Our air-cooled engine takes its cooling air from the cold tail through a blower. Design the upper partition that keeps the engine's hot air out of that tail. It belongs to the removable hood and comes off with it.

Heights are from the deck line, widths from the machine's middle. The hood's inner faces stand 699 mm to either side at the deck and lean in by 5° to the underside of the roof, 634 mm up. Another partition ends 1 mm below the deck.

The blower's axis is 260 mm up, in the middle. Its mouth is 320 mm and its rim 380 mm across, and the rim stops 18 mm short of the partition. A foam ring of the same two diameters, 25 mm thick when free, fills that gap while the engine rocks on rubber mounts. Lamp leads pass 380 mm to each side, 540 mm up, in grommets for 30 mm holes.

We build 12 machines a year, with one in each.

The engine moves and the hood doesn't, so the partition can't touch the blower. It only offers the foam ring a flat face. Squeezed from 25 to 18 mm, the ring stays in contact as the engine rocks.

I use 3 mm S355 sheet, laser-cut flat and welded to the hood's sides and roof. The outline is a trapezium 633 mm high, about 1,398 mm wide at the foot and 1,287 mm at the top, so it follows the leaning sides. The foot stays 1 mm above the deck line and clears the lower partition when the hood is set down.

The air hole is 320 mm, the same as the blower's mouth, so it doesn't throttle the air. Around it the foam has a land 30 mm wide. Two 30 mm holes take the grommets for the lamp leads.

The model, in OpenSCAD:

```openscad
// Hood baffle. Z counts from the ground, so the brief's deck line lies at z = 1000. The face toward the blower lies at y = 0, and +Y runs back into
// the tail.

$fn = 96;

SIDES = [1, -1];
DECK_Z = 1000;
HULL_X = 705;
LEAN = 5;
ARMOUR = 6;
ROOF_Z = 1640;
CRANK_Z = 880;
BLOWER_Z = 380;
BLOWER_MOUTH = 320;
BAFFLE_T = 3;
GROMMET_HOLE = 30;
LAMP_WAY = [380, 1540];

function side_x(z, depth = 0) =
    HULL_X - depth / cos(LEAN) - (z - DECK_Z) * tan(LEAN);

module hood_ways() {
    for (s = SIDES)
        translate([s * LAMP_WAY[0], LAMP_WAY[1]])
            children();
}

half = [for (z = [DECK_Z + 1, ROOF_Z - ARMOUR]) [side_x(z, ARMOUR), z]];

translate([0, BAFFLE_T, 0])
    rotate([90, 0, 0])
        linear_extrude(height = BAFFLE_T)
            difference() {
                polygon([half[0], half[1], [-half[1][0], half[1][1]], [-half[0][0], half[0][1]]]);
                translate([0, CRANK_Z + BLOWER_Z])
                    circle(d = BLOWER_MOUTH, $fn = 240);
                hood_ways()
                    circle(d = GROMMET_HOLE);
            }
```
